- Sits on a gearbox's output shaft and drives a coil winder's spindle by chain, 3:1 down to a wheel of 57 teeth.
- Datum: the shaft's shoulder; distances count outward.
- Shaft: 40.03 mm, 69 mm long, with two opposite keys 12 x 8 x 63 mm, their middle at 35 mm, standing 3 mm out.
- End fixing: a 55 mm washer and an M12 bolt in the shaft's end, 20 mm high together.
- A brake flange crosses in front of the shaft's end at 95 mm.
- Chain: duplex 12B-2, pitch 19.05 mm, rollers 12.07 mm, inner width 11.68 mm, rows 19.46 mm apart, middle at 20 mm.
- Torque: up to 600 N m, reversing, as the brake holds the coil through this sprocket. It must not rock on its shaft.
- Speed: up to 240 r/min, with drip oil.
- Beside it, a neck 54 mm across lies 120 mm from the axis. Volume: 40 a year.

For 3:1 against 57 teeth it needs 19, on a pitch circle of 115.7 mm. The chain then pulls 600 / 0.0579 = 10.4 kN.
- It is turned from C45 and its teeth are milled. Each tooth meets the chain up to 240 times a minute, so the teeth are induction-hardened.
- The bore is ground to 40 mm, 0.03 mm under the shaft. This press fit keeps the sprocket from rocking when the torque reverses.
- The keys carry 600 / 0.02 = 30 kN together. Two of them, each bearing over 51 x 3 mm, see about 98 MPa; one would see twice that.
- The hub is 70 mm long. It covers the keys and stands 1 mm beyond the shaft, so the washer clamps the sprocket and not the shaft. With washer and bolt it ends at 90 mm, 5 mm short of the brake flange.
- The hub is 80 mm across, which leaves nearly 17 mm of steel over the keyways.

The part in CadQuery (millimetres):

```python
"""Drive sprocket."""

import cadquery as cq
from math import acos, atan2, cos, degrees, dist, hypot, radians, sin, sqrt

AXIS_Z = 1000
SIDES = (-1, 1)
GEARBOX_Z = 630
MODULE = 3
HIGH_TEETH, LOW_TEETH, FINAL_TEETH = (36, 36), (19, 53), (20, 60)
INPUT_Y = 130
LAY_Y = INPUT_Y - MODULE * sum(HIGH_TEETH) / 2
OUTPUT_Y = LAY_Y - MODULE * sum(FINAL_TEETH) / 2
OUTPUT_END_D = 40
SPROCKET_HUB_D = 80
SPROCKET_HUB_L = 70
LAY_TURN = -LOW_TEETH[0] * 180 / HIGH_TEETH[0] / (LOW_TEETH[1] - LOW_TEETH[0])
OUTPUT_TURN = (180 - FINAL_TEETH[0] * LAY_TURN) / FINAL_TEETH[1]
CHAIN_PITCH = 19.05
ROLLER_D = 12.07
CHAIN_ROWS = 19.46
CHAIN_PLATE_H = 16
TOOTH_W = 10.8
SPROCKET_TEETH = 19
CHAIN_SETBACK = 20  # from a sprocket's back face to the middle of the chain
TOOTH_H, TOOTH_RELIEF, SEAT_PLAY = 6.5, 2, 0.15
IDLER_TEETH = 15
IDLER_Y = -130
IDLER_Z = 775
KEY_W, KEY_HUB_DEPTH = 12, 3.3  # DIN 6885 for the 40 mm shaft
EDGE = 1


def polar(r, angle):
    return r * cos(radians(angle)), r * sin(radians(angle))


def sprocket_r(teeth):
    return CHAIN_PITCH / 2 / sin(radians(180 / teeth))


def chord_r(teeth):
    return sprocket_r(teeth) * cos(radians(180 / teeth))


def seated_angle():
    """The angle of a seated roller on the drive sprocket, where the chain meets it from the idler."""
    # The idler lies outside the loop
    idler, drive = (IDLER_Y, IDLER_Z - AXIS_Z), (OUTPUT_Y, GEARBOX_Z - AXIS_Z)
    reach = sprocket_r(IDLER_TEETH) + sprocket_r(SPROCKET_TEETH)
    return degrees(atan2(drive[1] - idler[1], drive[0] - idler[0]) - acos(-reach / dist(idler, drive)))


def sprocket_outline(teeth, gap_angle):
    """Roller seats, and flanks struck from the next roller's centre; one gap lies at gap_angle."""
    seat_r, height, step = ROLLER_D / 2 + SEAT_PLAY, TOOTH_H + 0.5, 360 / teeth
    flank_r = CHAIN_PITCH - seat_r
    flank = [(chord_r(teeth) + t, sqrt(flank_r ** 2 - t * t) - CHAIN_PITCH / 2) for t in (0, height / 2, height)]
    flank = [(hypot(u, v), degrees(atan2(v, u))) for u, v in flank]
    sketch = cq.Workplane("XY").moveTo(*polar(flank[0][0], gap_angle + step / 2 - flank[0][1]))
    for k in range(teeth):
        middle = gap_angle + (k + 0.5) * step
        rising, falling = ([polar(r, middle + s * a) for r, a in flank] for s in SIDES)
        sketch = (
            sketch.threePointArc(rising[1], rising[2])
            .threePointArc(polar(flank[-1][0], middle), falling[2])
            .threePointArc(falling[1], falling[0])
            .threePointArc(polar(sprocket_r(teeth) - seat_r, middle + step / 2),
                           polar(flank[0][0], middle + step - flank[0][1]))
        )
    return sketch.close()


def sprocket_rim(teeth):
    """The (radius, z) corners of two rows of teeth, their sides relieved toward the tips."""
    tip_r, shroud_r = round(chord_r(teeth) + TOOTH_H, 1), int(chord_r(teeth) - CHAIN_PLATE_H / 2 - 1)
    side = [(shroud_r, TOOTH_W / 2), (tip_r - TOOTH_H, TOOTH_W / 2), (tip_r, TOOTH_W / 2 - TOOTH_RELIEF)]
    return [(r, CHAIN_SETBACK + row * CHAIN_ROWS / 2 + s * half) for row in SIDES for s in SIDES for r, half in side[::-s]]


def sprocket_blank(teeth, hub_d, length, bore):
    """The turned hub and rim, bored through, with chamfered ends."""
    rim, hub_r, bore_r = sprocket_rim(teeth), hub_d / 2, bore / 2
    points = [
        (bore_r + EDGE, 0), (hub_r - EDGE, 0), (hub_r, EDGE),
        (hub_r, rim[0][1]), *rim[1:-1], (hub_r, rim[-1][1]),
        (hub_r, length - EDGE), (hub_r - EDGE, length), (bore_r + EDGE, length),
        (bore_r, length - EDGE), (bore_r, EDGE),
    ]
    return cq.Workplane("XZ").polyline(points).close().revolve(360, (0, 0, 0), (0, 1, 0))


teeth = sprocket_outline(SPROCKET_TEETH, seated_angle() - OUTPUT_TURN).extrude(SPROCKET_HUB_L)
keyways = cq.Workplane("XY").box(OUTPUT_END_D + 2 * KEY_HUB_DEPTH, KEY_W, SPROCKET_HUB_L, centered=(True, True, False))

result = (
    sprocket_blank(SPROCKET_TEETH, SPROCKET_HUB_D, SPROCKET_HUB_L, OUTPUT_END_D)
    .intersect(teeth)
    .cut(keyways)
)
```
